- Seats the blade of a leather splitter and bridges its two uprights.
- Datum: middle of the front edge, underside; y rearward, z up.
- Uprights: tops 6 mm thick at x = ±50.5, y = 0 to 23, threaded M3 at y = 12.5 and 20.
- Blade, 100 x 18 x 0.5 mm, on top: edge at y = 35, mid-thickness at z = 3.25. A flat plate clamps it, with M8 screws at x = ±28.5, y = 13, pulling 1.9 kN each.
- M5 spring posts from below at x = ±42.75, y = 6.
- M5 setting screws at x = ±58, y = 19.5, pushed up with 500 N at worst.
- Arms below, x = ±54.6 to ±59.6: top edges rise rearward at up to 23.7 degrees, crossing z = 0 at y = 21.8.
- A 13 mm roller behind comes forward to y = 28.4.
- Damp leather passes underneath, falling forward at 20 degrees or more.
- 3,000 a year.

The blade's height fixes the seat at 3 mm above the uprights, so 3 mm 304 plate does it without machining the top. It is laser cut to 127 x 27 mm. The rear edge at y = 27 ends 1.4 mm ahead of the roller's foremost line.

The clamp and setting screws thread straight into the plate, which saves bushes. The M8 threads get only 2.4 pitches, so the clamp screws must not be overtightened. The posts pass through 5.3 mm holes. The M3 heads are countersunk below the surface, because blade and clamp plate lie over them.

The arms would strike a square rear edge, so the underside is bevelled at 24 degrees from y = 21.6, down to a 0.6 mm lip. At their highest the arms then clear it by about 0.1 mm. That bevel would cut into the seat round the rear M3 screws, so a flat pad 7 mm wide is left over each upright.

The model, in CadQuery:

```python
"""Table. The origin lies 40 mm behind the brief's datum: y here is the brief's y less 40; x and z are the same."""

from math import radians, tan
import cadquery as cq

CLEAR = {3: 3.4, 4: 4.3, 5: 5.3, 8: 9}
CAP = {4: (7, 3), 5: (8.5, 4)}  # ISO 4762: head, key
PLATE = 3
FRONT = -40  # front faces of uprights, table and clamp plate
UPRIGHT_T = 6
UPRIGHT_X = 50.5
UPRIGHT_IN = UPRIGHT_X - UPRIGHT_T / 2
FRAME_THREAD = 3
FRAME_SINK = 7
TABLE_W, TABLE_D, TABLE_R = 127, 27, 5
TABLE_REAR = FRONT + TABLE_D
TABLE_BEVEL, TABLE_LAND = 24, 0.6  # the rear underside is bevelled to clear arms and strap
TABLE_BEVEL_D = (PLATE - TABLE_LAND) / tan(radians(TABLE_BEVEL))
TABLE_PAD_W = 7  # the bevel leaves a flat pad over each upright, so the rear screw has full plate all round
TABLE_SCREW_Y = (-27.5, -20)  # the rear screw, under the clamp plate, takes the lift of the stop screw beside it
POST_Y = -34
POST_THREAD = 5
POST_HEAD_ROOM = 0.5
POST_X = UPRIGHT_IN - POST_HEAD_ROOM - CAP[POST_THREAD][0] / 2
STOP_X = 58
STOP_Y = -20.5
STOP_THREAD = 5
BLADE_W = 18
EDGE_Y = -5
CLAMP_X = 28.5
CLAMP_THREAD = 8
CLAMP_Y = EDGE_Y - BLADE_W - CLAMP_THREAD / 2  # the screws back the blade's spine
SIDES = (-1, 1)


def both(x, y):
    return [(side * x, y) for side in SIDES]


TABLE_HOLES = [at for y in TABLE_SCREW_Y for at in both(UPRIGHT_X, y)]
POSTS, STOP_HOLES, CLAMP_HOLES = both(POST_X, POST_Y), both(STOP_X, STOP_Y), both(CLAMP_X, CLAMP_Y)
TABLE_THREADS = {STOP_THREAD: STOP_HOLES, CLAMP_THREAD: CLAMP_HOLES}

table = (
    cq.Workplane("XY")
    .center(0, FRONT + TABLE_D / 2)
    .box(TABLE_W, TABLE_D, PLATE, centered=(True, True, False))
    .edges("|Z and <Y")
    .fillet(TABLE_R)
)
for d, places in (*TABLE_THREADS.items(), (CLEAR[POST_THREAD], POSTS)):
    table = table.faces(">Z").workplane(origin=(0, 0, PLATE)).pushPoints(places).hole(d)

bevel = (
    cq.Workplane("YZ")
    .polyline([(TABLE_REAR - TABLE_BEVEL_D, 0), (TABLE_REAR, 0), (TABLE_REAR, PLATE - TABLE_LAND)])
    .close()
    .extrude(TABLE_W / 2, both=True)
)
pads = (
    cq.Workplane("XY")
    .pushPoints(both(UPRIGHT_X, TABLE_REAR - TABLE_BEVEL_D / 2))
    .box(TABLE_PAD_W, TABLE_BEVEL_D, PLATE, centered=(True, True, False))
)

result = (
    table.cut(bevel)
    .union(pads)
    .faces(">Z")
    .workplane(origin=(0, 0, PLATE))
    .pushPoints(TABLE_HOLES)
    .cskHole(CLEAR[FRAME_THREAD], FRAME_SINK, 90)
)
```
